- Driven wheel of a servo's third reduction stage. It passes its torque to the pinion pressed into it: 53 N·mm at stall, 18 N·mm in ordinary work.
- Datum: the pinion's axis, at the shared lower end of wheel and pinion, z up.
- Own pinion: case-hardened, with a toothed collar 2.43 to 2.45 mm across, pressed in from above.
- Driving pinion, parallel axis 5.85 mm away: 9 teeth, module 0.3, 20°, shift +0.5, case-hardened. Its teeth run from z = -0.5 to 1.7, the top 0.3 chamfered.
- Ratio 3.333, with 0.02 mm of backlash, none of it cut on the driving pinion.
- Other wheels turn close by: one ends at z = -0.5, the next begins at z = 1.8. The stack can rise by 0.15 mm.
- Housing walls stand 5.1 mm from the axis.
- Greased, reversing constantly. 50,000 a year.

At 4.5 mm pitch radius, 53 N·mm is 12 N on the teeth. With a 1.4 mm face the flanks see about 960 MPa against the hard pinion. Brass would still see about 790 MPa, at or past the pressure at which it starts to yield, so the wheel is 42CrMo4.

The strip is bought at about 30 HRC. It can still be blanked, reamed and hobbed at that hardness, and no later heat treatment distorts the bore.

The ratio gives 30 teeth. A profile shift of -0.5 matches the pinion's and brings the wheel down to 9.3 mm across, 0.45 mm clear of the walls. The face ends at z = 1.4, where the driving pinion's chamfer begins, and stays 0.4 mm below the next wheel, or 0.25 mm when the stack rises.

The 2.4 mm H6 bore grips the collar by 0.024 to 0.05 mm. A 0.2 mm chamfer on top leads the collar in. The bore's position zone is 0.04 mm across, so its axis lies within 0.02 mm of the teeth's, to keep the mesh even.

The part in CadQuery (millimetres):

```python
"""Third wheel."""

import math
import cadquery as cq

SHORT_LEAD_IN = 0.2
MODULE = 0.3
WHEEL_TEETH = {1: 29, 2: 31, 3: 30, 4: 31}
SHIFT = {1: 0.55, 2: 0.5, 3: 0.5, 4: 0.5}  # plus on the pinion, against undercut; minus on the wheel
WHEEL_T = {1: 0.8, 2: 1.0, 3: 1.4, 4: 2.4}
WHEEL_BORE = {1: 2.4, 2: 2.6, 3: 2.4}
PRESSURE_ANGLE, BACKLASH = 20, 0.02  # backlash is cut on the wheels only
WHEEL_TIP_R = {k: MODULE * (WHEEL_TEETH[k] / 2 + 1 - SHIFT[k]) for k in SHIFT}


def gear_outline(teeth, shift, tip_r, backlash=0.0):
    """Involute teeth, one of them on +X."""
    alpha, pitch_r = math.radians(PRESSURE_ANGLE), MODULE * teeth / 2
    base_r, root_r = pitch_r * math.cos(alpha), pitch_r - MODULE * (1.25 - shift)
    half = (MODULE * (math.pi / 2 + 2 * shift * math.tan(alpha)) - backlash) / (2 * pitch_r) + math.tan(alpha) - alpha
    flank = []
    for r in (base_r + (tip_r - base_r) * f for f in (0, 0.1, 0.3, 0.6, 1)):
        roll = math.acos(min(base_r / r, 1))
        flank.append((r, half - math.tan(roll) + roll))
    step, foot = 2 * math.pi / teeth, flank[0][1]

    def at(r, angle):
        return r * math.cos(angle), r * math.sin(angle)

    outline = cq.Workplane("XY").moveTo(*at(root_r, -foot))
    for k in range(teeth):
        mid = k * step
        outline = (
            outline.lineTo(*at(base_r, mid - foot))
            .spline([at(r, mid - a) for r, a in flank[1:]], includeCurrent=True)
            .threePointArc(at(tip_r, mid), at(tip_r, mid + flank[-1][1]))
            .spline([at(r, mid + a) for r, a in reversed(flank[:-1])], includeCurrent=True)
            .lineTo(*at(root_r, mid + foot))
            .threePointArc(at(root_r, mid + step / 2), at(root_r, mid + step - foot))
        )
    return outline.close()


def wheel_teeth(stage):
    return gear_outline(WHEEL_TEETH[stage], -SHIFT[stage], WHEEL_TIP_R[stage], BACKLASH)


cluster = 3

result = (
    wheel_teeth(cluster)
    .extrude(WHEEL_T[cluster])
    .faces(">Z")
    .workplane(origin=(0, 0, 0))
    .hole(WHEEL_BORE[cluster])
    .faces(">Z")
    .edges("%CIRCLE")
    .edges(cq.selectors.RadiusNthSelector(0))
    .chamfer(SHORT_LEAD_IN)
)
```
